On a 5 t hand chain hoist the load chain runs over a pocketed sheave, and two rollers beside it must stop the links from climbing out where they enter and leave. The links are of 10 mm wire and 33 mm wide, and lie alternately flat, inside the sheave's rim radius of 45 mm, and on edge in the middle plane, reaching out to 56 mm. Each roller turns 63.1 mm from the sheave's axis in 10.4 mm holes through two 6 mm plates, whose inner faces are 52 mm apart, and passes a fixed bush of 9.5 mm radius that protrudes from one plate 28.5 mm from the roller's axis; it meets only the push of stray links, in rain and dust, and 6,000 are made a year.

The roller has to hold down the flat links and let the upright ones past, so it is two drums with a waist between them, turned in one piece from C45 bar.

The drums are 33 mm in diameter. That leaves 63.1 − 45 − 16.5 = 1.6 mm to the sheave's rim, far less than the 10 mm wire, so a flat link cannot climb out. It also leaves 2.5 mm to the bush.

The waist is 11 mm in diameter and 13 mm wide. An upright link passes it with about 1.6 mm to spare outside and 1.5 mm on each side; a plain roller would run into it.

The drums end 0.4 mm short of each plate, and 10 mm trunnions turn directly in the plates' holes. With so little load they need no separate bearing.

CAD program (build123d, mm):

```python
"""Guide roller."""

from build123d import *

INSIDE, PLATE_T = 26, 6
OUTSIDE = INSIDE + PLATE_T
ROLLER_D, ROLLER_WAIST, TRUNNION = 33, 11, 10


def stepped(start, *steps):
    """The outline (r, z) of a shaft from its steps (diameter, end), with chamfered ends."""
    outline = []
    for diameter, end in steps:
        outline += [(diameter / 2, start), (diameter / 2, end)]
        start = end
    (r0, z0), *middle, (r1, z1) = outline
    return [(r0 - 0.6, z0), (r0, z0 + 0.6), *middle, (r1, z1 - 0.6), (r1 - 0.6, z1)]


GUIDE_ROLLER = stepped(-OUTSIDE + 0.5, (TRUNNION, -INSIDE + 0.4), (ROLLER_D, -6.5), (ROLLER_WAIST, 6.5), (ROLLER_D, INSIDE - 0.4), (TRUNNION, OUTSIDE - 0.5))
outline = GUIDE_ROLLER
bore = 0

with BuildPart() as piece:
    with BuildSketch(Plane.XZ):
        Polygon((bore / 2, outline[0][1]), *outline, (bore / 2, outline[-1][1]), align=None)
    revolve()

result = piece.part
```
